Design the front panel that an operator sees on a helium compressor cabinet. Places are x/z in mm from the cabinet's middle and the floor.

- Cover, at the sides and top: inner faces at x ±223.48 and z 413.48, lower edge at z 15. Its front edge stands 5.16 ahead of the steel wall that backs the panel.
- Wall, M3 threads: ±214.5/25.5, ±214.5/404.5.
- Mains switch, reset button, two lamps and hour meter sit on the wall within x −200 to −143.5, z 304.5 to 395.5.
- Gauge: case 63 at 115/355; three M3 screws on a 75 circle at 90, 210 and 330°.
- Refill inlet 11.1 at −44/357; valve neck 12 at 10/357.
- Oil sight, 25 clear: 47/86.
- Lifting rail, on the panel: M5 studs at z 37, x 0, ±90, ±180; 368 N in all.

Two people carry the unit, so save weight. Indoors, 10 to 38 °C; 400 a year.

The rail's studs take its load into the steel behind, so this panel is only squeezed under the rail; it has to look tidy, lie flat and be light. In 2.66 mm aluminium 5052 it weighs about 1.2 kg (443 cm³ × 2.68 g/cm³); steel would add 2.3 kg.

The thickness suits the screws. Their countersinks are 1.66 mm deep and leave 1 mm of metal under the heads. It also sets the face 2.5 mm behind the cover's edge, which protects it.

The panel measures 444.96 × 396.48 mm, 1 mm short of the cover at the sides and top, so the cover slides on without scraping paint. One window of 61 × 97 mm frames all the switchgear, with at least 2 mm round lamps and hour meter. That is simpler than five fitted cut-outs that would have to match those in the wall.

Gauge, inlet and valve have 0.2 to 0.5 mm of play all round, so they still pass if panel and wall do not quite line up. The blank is laser-cut, countersunk and powder coated.

The model, in OpenSCAD:

```openscad
// Fascia, lying on its back: x is the brief's x, and y is the brief's z, the height above the floor.
// The front face is at z = 0.

$fn = 96;
eps = 0.01;

THIN = 1.52;
CLEAR_3 = 3.4;
CLEAR_5 = 5.5;
FLARE_THREAD = [11.11, 1.27];  // 7/16-20 UNF of the 1/4 inch SAE J513 flare
RUBBER_FOOT_H = 15;  // height
WIDTH = 450;
HEIGHT = 400;
FOOT_H = RUBBER_FOOT_H;
TOP = FOOT_H + HEIGHT;
INSIDE = WIDTH / 2 - THIN;
FASCIA_T = 2.66;
FASCIA_GAP = 1;
FASCIA_R = 2.5;
FASCIA_SINK_D = 6.72;
FASCIA_SCREWS = [for (x = [-214.5, 214.5], z = [FOOT_H + 10.5, TOP - 10.5]) [x, z]];
RAIL_STUD_X = [-180, -90, 0, 90, 180];
RAIL_STUD_Z = 37;
WINDOW_AT = [-171.5, 350.5];
WINDOW = [61, 97];
INLET_AT = [-44, 357];
VALVE_AT = [10, 357];
GAUGE_AT = [115, 355];
SIGHT_AT = [47, 86];
SIGHT_HOLE_D = 25;
GAUGE_CIRCLE = 75;
GAUGE_CASE_D = 63;
GAUGE_SCREWS = [for (a = [90, 210, 330]) GAUGE_CIRCLE / 2 * [cos(a), sin(a)]];
VALVE_NECK = [12, 1];
GAUGE_SCREWS_AT = [for (p = GAUGE_SCREWS) GAUGE_AT + p];

module holes(d, places, z0, z1) {
    for (at = places)
        translate([at[0], at[1], z0 - eps])
            cylinder(d = d, h = z1 - z0 + 2 * eps);
}

module slab(size, z0, z1, at = [0, 0], r = 0) {
    translate([at[0], at[1], z0])
        linear_extrude(height = z1 - z0)
            offset(r = r)
                square([size[0] - 2 * r, size[1] - 2 * r], center = true);
}

// What passes through both fascia and front wall.
module front_openings(t) {
    holes(GAUGE_CASE_D + 1, [GAUGE_AT], -t, 0);
    holes(FLARE_THREAD[0] + 0.4, [INLET_AT], -t, 0);
    holes(VALVE_NECK[0] + 0.4, [VALVE_AT], -t, 0);
    holes(SIGHT_HOLE_D, [SIGHT_AT], -t, 0);
}

// 90 degree countersinks, open at z = 0
module countersinks(d, sink_d, places) {
    depth = (sink_d - d) / 2;
    for (at = places)
        translate([at[0], at[1], -depth])
            cylinder(r1 = d / 2, r2 = sink_d / 2 + eps, h = depth + eps);
}

bottom = FOOT_H + FASCIA_GAP;
top = TOP - THIN - FASCIA_GAP;

module fascia() {
    difference() {
        slab([2 * (INSIDE - FASCIA_GAP), top - bottom], -FASCIA_T, 0, [0, (top + bottom) / 2], r = FASCIA_R);
        slab(WINDOW, -FASCIA_T - eps, eps, WINDOW_AT, r = FASCIA_R);
        front_openings(FASCIA_T);
        holes(CLEAR_3, GAUGE_SCREWS_AT, -FASCIA_T, 0);
        holes(CLEAR_5, [for (x = RAIL_STUD_X) [x, RAIL_STUD_Z]], -FASCIA_T, 0);
        // ISO 10642 M3
        holes(CLEAR_3, FASCIA_SCREWS, -FASCIA_T, 0);
        countersinks(CLEAR_3, FASCIA_SINK_D, FASCIA_SCREWS);
    }
}

fascia();
```
